- Job: the robot's turning waist. It joins the J1 reducer to the shoulder and holds both motors.
- Datum: J1 axis and the reducer's seat, z = 0.
- J1 reducer below: 180 spigot, eight M10 on 200.
- Inside, on the axis: a 158 mm gear at z 18 to 34, a 70×90×10 bearing at z 38 to 48, then a 72 mm seal and a 60 mm cable way.
- J1 motor: 99 left, seat at z 62, pilot 110, four M8 on 145. Its pinion is 48 across.
- J2 axis: level, 150 forward, z 180. Reducer face 68 right (spigot 148, twelve M8 on 166); motor seat 12 left, same motor.
- The upper arm's 42 mm buffer circles J2 at 160 radius, 32 to 70 right. It must strike only at −92° and 162° from upright.
- Two cables, 16 and 12 mm, leave to the right.
- J1 stop dog below, at 127 radius, 60° left of forward: two M12 on 54 and a 16 mm dowel. An overrun at full speed loads it with about 40 kN.
- Also fixed to it: the motors' cover (four M5 screws from the right), a clamp over the cable way (two M5), a hose eye (M8) and two M6 grease nipples.
- Peaks: 1,225 N m on J1, 1,500 on J2.
- Spatter and dust; 4,000 a year.

Two reducers at right angles need one stiff piece with both seats bored true to each other. At 4,000 a year a gravity die pays, so it is cast in A356, sent out for T6 and then milled.

The floor is 67 mm deep to hold gear, bearing and seal in one stepped bore. The gear room is 164 mm, 3 mm clear of the teeth all round. Above it a cored cavity 16 mm high takes out metal between the bosses.

An upright gusset 48 mm thick carries the J2 ring. It is hollowed 34 mm deep from the left, which leaves a 14 mm wall. Its edge stays inside the buffer's circle and comes out to meet it only at the two stop angles. A window 96 mm wide above the floor lets the cables out.

At peak torque each J2 case screw carries 1,500/(0.083×12) = 1.5 kN in shear if friction is ignored.

The part in build123d (millimetres):

```python
"""Turret. x points forward, y left and z up from the underside of the robot's base: the J1 reducer's seat, the brief's z = 0, is at z = 270 here."""

import functools
import math
from typing import NamedTuple
from build123d import *

UP = (0, 0, 1)
DOWN = (0, 0, -1)
LEFT = (0, 1, 0)
RIGHT = (0, -1, 0)
FRONT = (1, 0, 0)
TURN_OVER = Rot(180, 0, 0)


def at(point, axis=UP, toward=None):
    """A place whose z lies along the axis."""
    return Location(Plane(point, x_dir=toward or (LEFT if axis[0] else FRONT), z_dir=axis))


class Bolts(NamedTuple):
    """A bolt circle."""
    size: int
    count: int
    circle: float
    start: float = 0

    def on(self, point, axis=UP):
        return [at(point, axis) * Rot(0, 0, self.start + 360 * k / self.count) * Pos(self.circle / 2, 0, 0) for k in range(self.count)]


class Holes(NamedTuple):
    """Like holes; the z of each place points out of the metal. kind: drill, jig drill (a 118 degree point), tap, ream, or jig ream (down to the drill's point). sink: a counterbore's diameter and depth."""
    kind: str
    d: float
    depth: float
    places: list
    sink: tuple = None


class Bore(NamedTuple):
    """A stepped bore with a lead-in: each step's diameter and its depth from the mouth. seats: the inner steps that have a lead-in too."""
    place: Location
    steps: list
    lead: float = 0.5
    seats: tuple = ()


class Motor(NamedTuple):
    square: float
    flange: float
    pilot: float
    bolts: Bolts
    shaft: float
    shoulder: float
    shaft_length: float
    stator: float
    brake: float
    encoder: float
    plug: float


class Reducer(NamedTuple):
    """Heights count from the carrier's face toward the motor."""
    flange_d: float
    flange_from: float
    flange_to: float
    spigot: float
    length: float
    carrier: float
    bore: float
    pins: int
    crank_circle: float
    case_bolts: Bolts
    carrier_bolts: Bolts
    ratio: float

    @property
    def sun(self):
        """The input pinion's pitch diameter: the ratio is 1 + pins x planet / sun."""
        return round(self.crank_circle / (1 + (self.ratio - 1) / self.pins), 1)


class Gear(NamedTuple):
    module: float
    teeth: int
    width: float
    bore: float
    hub_d: float
    hub: float
    backlash: float = 0.06  # of the module, off its teeth


class Bearing(NamedTuple):
    bore: float
    outside: float
    width: float
    split: float
    flange: float = 0


SHOULDER_OFFSET, SHOULDER_HEIGHT = 150, 450
DRAFT = 1.5
EDGE = 0.5
CLOCK_PIN, ZERO_PIN = 6, 4  # the dowel that clocks a flange; the pins of the gauge that bridges an axis at its zero
PITCH = {3: 0.5, 4: 0.7, 5: 0.8, 6: 1, 8: 1.25, 10: 1.5, 12: 1.75, 16: 2}
MAIN_MOTOR = Motor(130, 14, 110, Bolts(8, 4, 145, 45), 22, 12, 45.5, 118, 38, 32, 22)
J1_REDUCER = Reducer(222, 7, 74, 180, 82, 150, 60, 52, 113, Bolts(10, 8, 200, 22.5), Bolts(10, 12, 120, 15), 32.54)
J2_REDUCER = Reducer(183, 16, 34, 148, 62, 124, 24, 40, 70, Bolts(8, 12, 166, 15), Bolts(10, 12, 96, 15), 121)
J1_PINION, CENTRE_GEAR = Gear(2, 22, 20, 22, 34, 14), Gear(2, 77, 16, 70, 76, 4)
CENTRE_BEARING = Bearing(70, 90, 10, 78)


def centres(pinion, wheel):
    return pinion.module * (pinion.teeth + wheel.teeth) / 2


def oblong(u0, u1, v0, v1, r):
    """A rectangle's corner circles. An outline is a list of circles (u, v, radius), anticlockwise; a negative radius is hollow."""
    return [(u0 + r, v0 + r, r), (u1 - r, v0 + r, r), (u1 - r, v1 - r, r), (u0 + r, v1 - r, r)]


def square(width, r, u=0, v=0):
    return oblong(u - width / 2, u + width / 2, v - width / 2, v + width / 2, r)


def ring(bore, outside, z0, z1):
    return [(bore / 2, z0), (outside / 2, z0), (outside / 2, z1), (bore / 2, z1)]


def tapped(bolts, point, axis, depth):
    return Holes("tap", bolts.size, depth, bolts.on(point, axis))


def mating(holes, frame=Location()):
    """The same holes in the piece that lies against them; frame: where the first piece stands in it."""
    return holes._replace(places=[frame * place * TURN_OVER for place in holes.places])


def clocking(bolts, circle, z):
    """A dowel's hole, midway between the first two bolts. Two such holes shut the dowel in endwise."""
    return Holes("ream", CLOCK_PIN, CLOCK_PIN + 0.2, Bolts(0, 1, circle, bolts.start + 180 / bolts.count).on((0, 0, z)))


def case_dowel(reducer):
    return clocking(reducer.case_bolts, reducer.case_bolts.circle, reducer.flange_to)


def zero_holes(*places):
    return Holes("jig ream", ZERO_PIN, 5, list(places))


SPOT = 2
J1_FACE = 196
STOP_CIRCLE = 127
STOP_ANGLE = -120
TURRET_UNDER, TURRET_TOP = J1_FACE + J1_REDUCER.flange_to, 337
J1_MOTOR_Y, J1_MOTOR_Z = centres(J1_PINION, CENTRE_GEAR), 332
TURRET_PARTING, TURRET_WALL_Y, GUSSET_Y, J2_CASE_Y, J2_MOTOR_Y, J2_RING_R = -12, -24, -60, -68, 12, 98
J2_FACE = J2_CASE_Y - J2_REDUCER.flange_to
TURRET_PLAN = [(-12, -12, 106), (12, -12, 106), (62, 140, 32), (-62, 140, 32)]
TURRET_SIDE = [(-120, TURRET_UNDER), (132, TURRET_UNDER), (174, 304), (174, TURRET_TOP - 4), (TURRET_PARTING, TURRET_TOP), (-120, TURRET_TOP - 2.5)]
GUSSET = [(-70, 310, 8), (164, 292, 14), (200, 352, -22), (160, 440, 70), (100, 470, 30), (40, 436, -12), (-62, 408, 16)]
FLOOR_ROOM, FLOOR_ROOM_Z, CENTRE_BOSS_R, SCREW_BOSS_R = [(0, -4, 101), (60, 132, 26), (-60, 132, 26)], (303, 319), 54, 11
GUSSET_ROOM, GUSSET_ROOM_DEPTH = [(58, 351, 8), (104, 350, 7), (SHOULDER_OFFSET, SHOULDER_HEIGHT, -92), (57, 408, 7)], 34
HARNESS_WINDOW, GUSSET_POCKET = oblong(-56, 40, 318, 404, 12), oblong(120, 164, 298, 354, 10)
SHOULDER_RIM = [(-62, 305, 20), (178, 312, 27), (160, 432, 80), (175, 474, 64), (-62, 518, 20)]
SHOULDER_SCREWS = [(-54, 528), (50, 528), (-72, 445), (199, 322)]
J1_DOG_AT = Rot(0, 0, STOP_ANGLE + 180) * at((STOP_CIRCLE, 0, TURRET_UNDER), DOWN, LEFT)
DOG_PIN = 16
DOG_PIN_SUNK = 24
DOG_SCREWS = Bolts(12, 2, 54)
HOSE_EYE_AT = at((-96, -44, TURRET_TOP - 3))
WAIST_HOLE_D = 60
WAIST_CLAMP_SCREWS = [(-43, 8), (43, 8)]


def on_j2(y):
    return (SHOULDER_OFFSET, y, SHOULDER_HEIGHT)


TURRET_BORES = {
    "J1 spigot, gear room, bearing and seal": Bore(at((0, 0, TURRET_UNDER), DOWN), [(180, 10), (164, 37), (CENTRE_BEARING.outside, 48), (82, 49), (72, 58), (WAIST_HOLE_D, 68)], 1, (2, 4)),
    "J1 motor pilot and pinion room": Bore(at((0, J1_MOTOR_Y, J1_MOTOR_Z)), [(MAIN_MOTOR.pilot, 5), (54, 56)]),
    "J2 spigot, gear room and motor pilot": Bore(at(on_j2(J2_CASE_Y), RIGHT), [(148, 30), (128, 42), (MAIN_MOTOR.pilot, J2_MOTOR_Y - J2_CASE_Y)], 1),
}
TURRET_HOLES = {
    "J1 case screws": tapped(J1_REDUCER.case_bolts, (0, 0, TURRET_UNDER), DOWN, 22),
    "J1 case dowel": mating(case_dowel(J1_REDUCER), Pos(0, 0, J1_FACE)),
    "J2 case dowel": mating(case_dowel(J2_REDUCER), at(on_j2(J2_FACE), LEFT)),
    "J1 dog": Holes("tap", DOG_SCREWS.size, 25, [J1_DOG_AT * place for place in DOG_SCREWS.on((0, 0, 0))]),
    "J1 dog dowel": Holes("ream", DOG_PIN, DOG_PIN_SUNK, [J1_DOG_AT]),
    "zero": zero_holes(at((0, -118, TURRET_UNDER + 10), RIGHT), at((SHOULDER_OFFSET + J2_RING_R - 1, -55, SHOULDER_HEIGHT), FRONT)),
    "J1 motor": tapped(MAIN_MOTOR.bolts, (0, J1_MOTOR_Y, J1_MOTOR_Z), UP, 18),
    "J2 case screws": tapped(J2_REDUCER.case_bolts, on_j2(J2_CASE_Y), RIGHT, 19),
    "J2 motor": tapped(MAIN_MOTOR.bolts, on_j2(J2_MOTOR_Y), LEFT, 18),
    "cover screws": Holes("drill", 6, TURRET_PARTING - TURRET_WALL_Y, [at((x, TURRET_WALL_Y, z), RIGHT) for x, z in SHOULDER_SCREWS], (11, SPOT)),
    "hose eye": Holes("tap", 8, 22, [HOSE_EYE_AT * Pos(0, 0, 3)], (24, 3)),
    "grease nipples": Holes("tap", 6, 14, [at((0, -76, TURRET_TOP)), at((SHOULDER_OFFSET, -33, SHOULDER_HEIGHT + J2_RING_R))], (14, 4)),
    "waist clamp": Holes("tap", 5, 11, [at((x, y, TURRET_TOP)) for x, y in WAIST_CLAMP_SCREWS], (16, SPOT)),
}
TURRET_HOLES["grease ways"] = Holes("drill", 5, 38, TURRET_HOLES["grease nipples"].places)


def belt(outline):
    """The face inside straight lines drawn from circle to circle."""
    runs = []
    for (u0, v0, r0), (u1, v1, r1) in zip(outline, outline[1:] + outline[:1]):
        angle = math.atan2(v1 - v0, u1 - u0) - math.acos((r0 - r1) / math.hypot(u1 - u0, v1 - v0))
        out = Vector(math.cos(angle), math.sin(angle))
        runs.append((Vector(u0, v0) + out * r0, Vector(u1, v1) + out * r1))
    with BuildSketch(mode=Mode.PRIVATE) as sketch:
        with BuildLine():
            for (start, end), (following, _) in zip(runs, runs[1:] + runs[:1]):
                Line(start, end)
                if (following - end).length > 1e-6:
                    TangentArc(end, following, tangent=end - start)
        make_face()
    return sketch.face()


def polygon(points):
    return Face(Wire.make_polygon(points))


def side(y):
    """The upright plane at y: u forward, v up, its normal to the right."""
    return Plane.XZ.offset(-y)


def slab(outline, plane, height, edge=0, draft=DRAFT):
    """A drafted block that stands on a plane, or hangs from it, with its far edge rounded."""
    with BuildPart(mode=Mode.PRIVATE) as block:
        extrude(belt(outline), abs(height), dir=UP, taper=draft)
        if edge:
            fillet(block.edges().group_by(Axis.Z)[-1], edge)
    return plane * (block.part if height > 0 else block.part.mirror(Plane.XY))


def half_section(profile, edge=EDGE):
    """A turned piece's section from (radius, height), anticlockwise. A third number rounds that corner, 0 keeps it sharp; other outer corners are chamfered."""
    with BuildSketch(mode=Mode.PRIVATE) as sketch:
        Polygon(*[p[:2] for p in profile], align=None)
        for before, corner, after in zip(profile[-1:] + profile, profile, profile[1:] + profile[:1]):
            come, go = Vector(corner[:2]) - Vector(before[:2]), Vector(after[:2]) - Vector(corner[:2])
            vertex = sketch.vertices().sort_by_distance((*corner[:2], 0))[0]
            if len(corner) > 2:
                if corner[2]:
                    fillet(vertex, corner[2])
            elif edge and corner[0] and come.cross(go).Z > 0:
                chamfer(vertex, min(edge, come.length / 3, go.length / 3))
    return sketch.face()


def spun(profile, edge=0):
    return Solid.revolve(Plane.XZ * half_section(profile, edge), 360, Axis.Z)


def boss(r, height, edge=0):
    """A round drafted boss, r at its foot."""
    return spun([(0, 0), (r, 0), (r - height * math.tan(math.radians(DRAFT)), height, edge), (0, height)])


def drilled(holes):
    """The drill that goes first: its diameter and full-diameter depth."""
    if holes.kind == "tap":
        return round(holes.d - PITCH[holes.d] + 0.01, 1), holes.depth + 2 * PITCH[holes.d]
    return (holes.d - (0.2 if holes.d < 13 else 0.5), holes.depth + 1) if holes.kind == "ream" else (holes.d, holes.depth)


def drill(table):
    cutters = []
    for holes in table.values():
        d, depth = drilled(holes)
        steps = [*([holes.sink] if holes.sink else []), *([(holes.d, holes.depth)] if d < holes.d else []), (d, depth)]
        wall = [p for (size, end), (_, start) in zip(steps, [(0, 0), *steps]) for p in ((size / 2, -start), (size / 2, -end))]
        tip = d / 2 / math.tan(math.radians(118 if holes.kind == "jig drill" else 140) / 2)
        cutter = spun([(0, 0), *wall, (0, -depth - tip)][::-1])
        cutters += [place * cutter for place in holes.places]
    if cutters:
        add(cutters, mode=Mode.SUBTRACT, clean=False)


def bore(table):
    for place, steps, lead, seats in table.values():
        wall = []
        for k, ((d, end), (_, start)) in enumerate(zip(steps, [(0, 0), *steps])):
            size = lead * (k in (0, *seats))
            wall += [*[(d / 2 + size, -start)] * bool(size), (d / 2, -start - size), (d / 2, -end)]
        add(place * spun([(0, 0), *wall, (0, -steps[-1][1])][::-1]), mode=Mode.SUBTRACT)


@functools.cache
def turret_skin():
    parting = side(TURRET_PARTING)
    with BuildPart() as floor:
        extrude(Plane.XY.offset(TURRET_UNDER) * belt(TURRET_PLAN), TURRET_TOP - TURRET_UNDER, dir=UP)
        extrude(Plane.YZ * polygon(TURRET_SIDE), 130, both=True, mode=Mode.INTERSECT)
    with BuildPart() as skin:
        add(slab(GUSSET, parting, TURRET_PARTING - GUSSET_Y, 5))
        add(slab(GUSSET_POCKET, side(GUSSET_Y), GUSSET_Y - TURRET_WALL_Y + 2, 4, 3), mode=Mode.SUBTRACT)
        add(slab(SHOULDER_RIM, parting, TURRET_PARTING - TURRET_WALL_Y, 3))
        add(slab(HARNESS_WINDOW, side(GUSSET_Y), GUSSET_Y - TURRET_PARTING), mode=Mode.SUBTRACT)
        add(at(on_j2(TURRET_PARTING), RIGHT) * boss(J2_RING_R, TURRET_PARTING - J2_CASE_Y))
        add(slab(square(MAIN_MOTOR.square + 4, 14, SHOULDER_OFFSET, SHOULDER_HEIGHT), parting, TURRET_PARTING - J2_MOTOR_Y))
        add(floor.part)
        add(slab(GUSSET_ROOM, parting, GUSSET_ROOM_DEPTH, 4, 3), mode=Mode.SUBTRACT)
    return skin.part


@functools.cache
def turret_room():
    low, high = FLOOR_ROOM_Z
    with BuildPart() as room:
        with BuildSketch(Plane.XY.offset(low)):
            add(belt(FLOOR_ROOM))
        extrude(amount=high - low)
        fillet(room.edges().filter_by(Plane.XY), 4)
        add(spun(ring(0, 2 * CENTRE_BOSS_R, low, high)), mode=Mode.SUBTRACT)
        with Locations(HOSE_EYE_AT, *TURRET_HOLES["J1 motor"].places):
            Hole(SCREW_BOSS_R, TURRET_TOP - low)
    return room.part


J1_MOTOR_SEAT = oblong(-120, 120, J1_MOTOR_Y - MAIN_MOTOR.square / 2 - 2, 180, 0)

with BuildPart() as piece:
    add(turret_skin())
    add(turret_room(), mode=Mode.SUBTRACT)
    extrude(Plane.XY.offset(J1_MOTOR_Z) * belt(J1_MOTOR_SEAT), 10, dir=UP, mode=Mode.SUBTRACT)
    bore(TURRET_BORES)
    drill(TURRET_HOLES)

result = piece.part
```
